- Cross member under the platform of a small goods lift; three lie side by side.
- It is welded between two steel arms whose inner faces are 526 apart.
- A 3 mm load plate lies on top and must be replaceable.
- At the lowest position the plate's underside is 52 above the floor. Keep at least 15 free below the member.
- Load: 120 kg, which may all stand on one member, at mid-span.
- A 3 mm sensor cable crosses two of the members at mid-length, in snap-in bushings that need 8 mm holes.
- The platform is folded up by hand, so weight counts.
- Wet and muddy; coated after welding. 120 a year.

With 37 mm of height to use and a 526 span, a stock 30 × 30 × 3 box section fits and leaves 22 under it. S235 welds straight to the arms.

All 120 kg on one member at mid-span gives 1,177 × 526/4 = 155 N m. Less its rounded corners and holes the section has about 2,180 mm³, so the stress is 71 MPa, under a third of yield, and it sags 0.5 mm. Solid bar of that size would weigh more than twice as much, and someone has to fold it up.

It is sawn to length and drilled. Three M4 threads in the top wall, at the middle and 230 to each side, hold the load plate, so a worn one can be unscrewed. An 8 mm hole through both side walls at mid-length passes the cable, and vents the tube while its ends are welded shut. One part serves all three places.

CAD program (build123d, mm):

```python
"""Bearer."""

from build123d import *

UP = (0, 0, 1)
REAR = (0, 1, 0)
RIGHT = (1, 0, 0)
FINGER_GAP = 25  # ISO 13854
LEAD_HOLE = 8
COLUMN_X = 340
COLUMN_WIDTH = 64
COLUMN_INNER = COLUMN_X - COLUMN_WIDTH / 2
CARRIAGE_HALF = COLUMN_INNER - FINGER_GAP
CHEEK = 12
BEARER = 30
BEARER_WALL = 3
ARM = 6
ARM_PLAY = 2
BEARERS = (1025, 1120, 1195)
PLATFORM_SCREWS = [(x, y) for x in (-230, 0, 230) for y in BEARERS]


def at(point, z=UP, x=None):
    """A place at a point, with its z axis, and its x axis if that matters."""
    return Location(Plane(point, x_dir=x or (REAR if abs(Vector(z).normalized().X) > 0.9 else RIGHT), z_dir=z))


def across(axis, level=0):
    """The sketch plane across an axis: (y, z) for X, (x, z) for Y, (x, y) for Z."""
    return {"X": Plane.YZ.offset(level), "Y": Plane.XZ.offset(-level), "Z": Plane.XY.offset(level)}[axis]


def outline(corners, plane=Plane.XY):
    """A polygon; a third number rounds that corner."""
    with BuildSketch() as shape:
        with BuildLine():
            Polyline(*[c[:2] for c in corners], close=True)
        make_face()
        for u, v, *radius in corners:
            if radius and radius[0]:
                fillet(shape.vertices().sort_by_distance((u, v, 0))[0], radius[0])
    return shape.sketch.moved(plane.location)


def oblong(u0, u1, v0, v1, r=0):
    return [(u0, v0, r), (u1, v0, r), (u1, v1, r), (u0, v1, r)]


def prism(axis, start, end, corners, mode=Mode.ADD):
    way = {"X": RIGHT, "Y": REAR, "Z": UP}[axis]
    extrude(outline(corners, across(axis, min(start, end))), abs(end - start), dir=way, mode=mode)


def rods(d, points, way, length, mode=Mode.ADD):
    with Locations(*[at(p, way) for p in points]):
        Cylinder(d / 2, length, align=(Align.CENTER, Align.CENTER, Align.MIN), mode=mode)


def holes(d, points, way, depth):
    rods(d, points, way, depth, Mode.SUBTRACT)


def pierce(d, axis, start, end, spots):
    """Holes along an axis, at spots of the plane across it."""
    holes(d, [across(axis, min(start, end)).from_local_coords(s) for s in spots], {"X": RIGHT, "Y": REAR, "Z": UP}[axis], abs(end - start))


def tube(width, height, wall, length):
    """Box section along x, about its middle."""
    with BuildPart() as piece:
        prism("X", -length / 2, length / 2, oblong(-width / 2, width / 2, -height / 2, height / 2, 1.5 * wall))
        prism("X", -length / 2, length / 2, oblong(wall - width / 2, width / 2 - wall, wall - height / 2, height / 2 - wall, wall / 2), Mode.SUBTRACT)
    return piece.part


CHEEK_FACE = CARRIAGE_HALF - CHEEK
ARM_FACE = CHEEK_FACE - ARM_PLAY - ARM

with BuildPart() as bearer:
    add(tube(BEARER, BEARER, BEARER_WALL, 2 * ARM_FACE))
    pierce(4, "Z", 0, BEARER / 2, sorted({(x, 0) for x, _ in PLATFORM_SCREWS}))
    pierce(LEAD_HOLE, "Y", -BEARER / 2, BEARER / 2, [(0, 0)])  # vent, and way for the sensor cable

result = bearer.part
```
